At the wrist of a small robot arm, a servo turns the hand, and this part holds the hand's 20 x 32 x 7 mm ball bearing in front of it. From the servo's front face and output axis, the case is 24.7 mm wide and reaches 10.1 mm up, where its two corners are bevelled by 3 mm, and 35.1 mm down, its M2 threads lie 8.3 and 29 mm below the axis at ±10.25 mm, its 20 mm output disc starts 0.5 mm out, and the bearing lies 4.5 to 11.5 mm out, pressed on a flange whose axial place the disc alone must set. A jammed hand loads the bearing with 100 N radially, a cover closes round it with a 36 mm opening, a lead passes 17 mm to one side of the axis and 21 mm below it, and 200 are made a year.

The bearing must be true to the output axis and yet free along it. So the housing locates on the servo's case: a nest 1.5 mm deep fits the sides and nose with 0.05 mm of play, and takes load to either side and downward off the small screws. It is open at the bottom, so an upward 100 N rests on the clamp of the four screws: at a friction of 0.2 that takes 125 N each, and an M2 screw tightened to 0.1 N m gives about 250 N. The bearing slides in a 32.02 mm seat, 7.4 mm deep, which leaves 0.4 mm behind it.

Milling from 6061 bar gives the seat and the nest their accuracy. The ring is 35.5 mm outside, which leaves a 1.7 mm wall and fits the cover.

The upper screws sit under the bearing. Their 4 mm heads reach 15.2 mm from the axis, so the room there is 30.6 mm in diameter, and the bearing keeps a shoulder 0.7 mm wide. A 21 mm hole clears the output disc.

A tail plate, 28 mm wide to leave the lead its path, reaches the lower screws. With 100 N acting 8 mm out, the most loaded screws pull about 18 N each.

The part in build123d (millimetres):

```python
"""Roll housing. The servo's front face is z = 0, z runs out along the output axis, and x points up."""

import math
from build123d import *

M2_CLEAR = 2.4
SEAT_LEAD_IN = 0.3
SERVO_NOSE = 10.1
SERVO_TAIL = 35.1
SERVO_W = 24.7
SERVO_HOLES = [(x, y) for x in (-8.3, -29) for y in (-10.25, 10.25)]
SHEET = 2
YOKE_TAIL = 32.5
TAIL_R = 3
HORN_ROOM_D = 21
ROLL_BEARING = (20, 32, 7)  # 6804
ROLL_HOUSING_D, ROLL_HOUSING_H, ROLL_ROOM_D, ROLL_FILLET = 35.5, 11.5, 30.6, 4.5
ROLL_TAIL_W, NEST_H, NEST_PLAY, NEST_R = 28, 1.5, 0.05, 2.8  # the housing nests on the servo's case
ROLL_SEAT_D, ROLL_FLOAT = ROLL_BEARING[1] + 0.02, 0.4  # the outer ring slides, so that only the horn sets the flange's place
ON_FLOOR = (Align.CENTER, Align.CENTER, Align.MIN)
HANGING = (Align.CENTER, Align.CENTER, Align.MAX)


def bores(plane, points, d, depth):
    """Flat-ended holes, from the plane inward."""
    with Locations(plane), Locations(*points):
        Cylinder(d / 2, depth, align=HANGING, mode=Mode.SUBTRACT)


def level(z):
    return Plane.XY.offset(z)


def rounded(plane, length, width, corner):
    with BuildSketch(plane) as s:
        RectangleRounded(length, width, corner)
    return s.sketch


def corners_near(sketch, *points):
    return [sketch.vertices().sort_by_distance((x, y, 0))[0] for x, y in points]


def roll_housing_outline():
    half = ROLL_TAIL_W / 2
    neck = math.sqrt((ROLL_HOUSING_D / 2) ** 2 - half ** 2)
    with BuildSketch() as s:
        Circle(ROLL_HOUSING_D / 2)
        Rectangle(YOKE_TAIL, ROLL_TAIL_W, align=(Align.MAX, Align.CENTER))
        fillet(corners_near(s, (-neck, half), (-neck, -half)), ROLL_FILLET)
        fillet(corners_near(s, (-YOKE_TAIL, half), (-YOKE_TAIL, -half)), TAIL_R)
    return s.sketch


def servo_nest():
    """Open toward the servo's tail."""
    length = 2 * SERVO_TAIL
    return rounded(Plane((SERVO_NOSE + NEST_PLAY - length / 2, 0, 0)), length, SERVO_W + 2 * NEST_PLAY, NEST_R)


top = level(ROLL_HOUSING_H)
with BuildPart() as p:
    extrude(roll_housing_outline().moved(Pos(0, 0, -NEST_H)), NEST_H + SHEET)
    extrude(servo_nest(), -NEST_H, mode=Mode.SUBTRACT)
    Cylinder(ROLL_HOUSING_D / 2, ROLL_HOUSING_H, align=ON_FLOOR)
    bores(top, [(0, 0)], ROLL_SEAT_D, ROLL_BEARING[2] + ROLL_FLOAT)  # sliding seat for the 6804 bearing
    bores(top, [(0, 0)], ROLL_ROOM_D, ROLL_HOUSING_H - SHEET)
    bores(top, [(0, 0)], HORN_ROOM_D, ROLL_HOUSING_H + NEST_H)
    with Locations(top):
        Cone(ROLL_SEAT_D / 2 - 1, ROLL_SEAT_D / 2 + SEAT_LEAD_IN, 1 + SEAT_LEAD_IN, align=HANGING, mode=Mode.SUBTRACT)
    bores(level(SHEET), SERVO_HOLES, M2_CLEAR, SHEET)

result = p.part
```
